Design the lid of a battery box on a hospital trolley, 200 a year. The box is open at the top and measures 370 × 96 mm outside. It has a 3 mm pilot hole in the middle of each short end, 7 mm below the rim. Inside, the insulating boots on the battery terminals reach to 2.5 mm below the rim, and a 1 mm insulating sheet will be glued under the lid. A carrying handle with two M4 threads 80 mm apart goes on top. When the trolley's deck is down, a frame member stops 28 mm above the rim, over the strip from 23 to 49 mm from the box's rear edge. The lid must shed splashes and disinfectant, and come off for a battery change.

Disinfectant and splashes call for 304 stainless without paint. The lid is 1.5 mm sheet, laser cut and folded into four rims 16 mm deep. They overlap the box from outside, so water runs off past the joint. The inside is 1 mm larger than the box each way, which makes the lid 374 × 100 mm outside. That just covers folding errors on both pieces: at ±0.5 mm on each length, a lid with only 0.4 mm could come out 0.6 mm too small for its box. The four corners are welded shut. Rims that stop short of each other would need no weld, but they would leave 4 mm notches, open from above. These would reach 2 mm in from the box's outside, past its 1.5 mm wall, so what runs to a corner could drip into the box. Each rim therefore runs on to meet its neighbours. In the bends, where straight ends would overlap in the blank, it is cut to a mitre, so all four still fold freely. The corners are TIG welded from outside, ground smooth and pickled, so that they stand disinfectant as the sheet does. No bead may stand out inside, where the box needs the room.

The top's underside lies 1.5 mm above the box's rim. With the insulating sheet on, 3 mm remains over the terminal boots.

A 4 mm hole in the middle of each end rim takes a tapping screw into the box's pilot hole, so two screws free the lid. The handle's two 4.5 mm holes lie 24 mm forward of the middle, 72 mm from the rear edge, where the frame member doesn't come down on the handle.

The part in CadQuery (millimetres):

```python
"""Battery lid."""

import cadquery as cq

BOTH = (-1, 1)
CLEAR = {3: 3.4, 4: 4.5, 5: 5.5, 6: 6.6, 8: 9, 10: 11, 12: 12.5}
SHEET = 1.5
BOX_L = 370
BOX_W = 96
BOX_H = 180
LID_RIM = 16
BOX_BEND = 1.5
CASE_HANDLE_Y = 24

LID_SCREW_Z = BOX_H - 7
LID_PLAY = 1  # the inside is this much larger than the box each way, for folding errors on both
LID_L, LID_W, LID_RISE = BOX_L + 2 * SHEET + LID_PLAY, BOX_W + 2 * SHEET + LID_PLAY, 3


def lid_form(length, width, inset):
    """The lid's outer body, or with inset the room under it."""
    return (
        cq.Workplane("XY", origin=(0, 0, -LID_RIM))
        .rect(length - 2 * inset, width - 2 * inset)
        .extrude(LID_RIM - inset)
        .faces(">Z")
        .edges()
        .fillet(SHEET + BOX_BEND - inset)  # the bends
    )


def rimmed_lid(length, width):
    """A top with four folded rims, drawn with their corners welded and ground; the origin is the middle of its upper face."""
    return lid_form(length, width, 0).cut(lid_form(length, width, SHEET))


handle_holes = (
    cq.Workplane("XY")
    .pushPoints([(s * 40, CASE_HANDLE_Y) for s in BOTH])
    .circle(CLEAR[4] / 2)
    .extrude(-SHEET)
)
screw_holes = (
    cq.Workplane("YZ", origin=(0, 0, LID_SCREW_Z - BOX_H - LID_RISE))
    .circle(4 / 2)
    .extrude(LID_L / 2, both=True)
)

result = rimmed_lid(LID_L, LID_W).cut(handle_holes).cut(screw_holes)
```
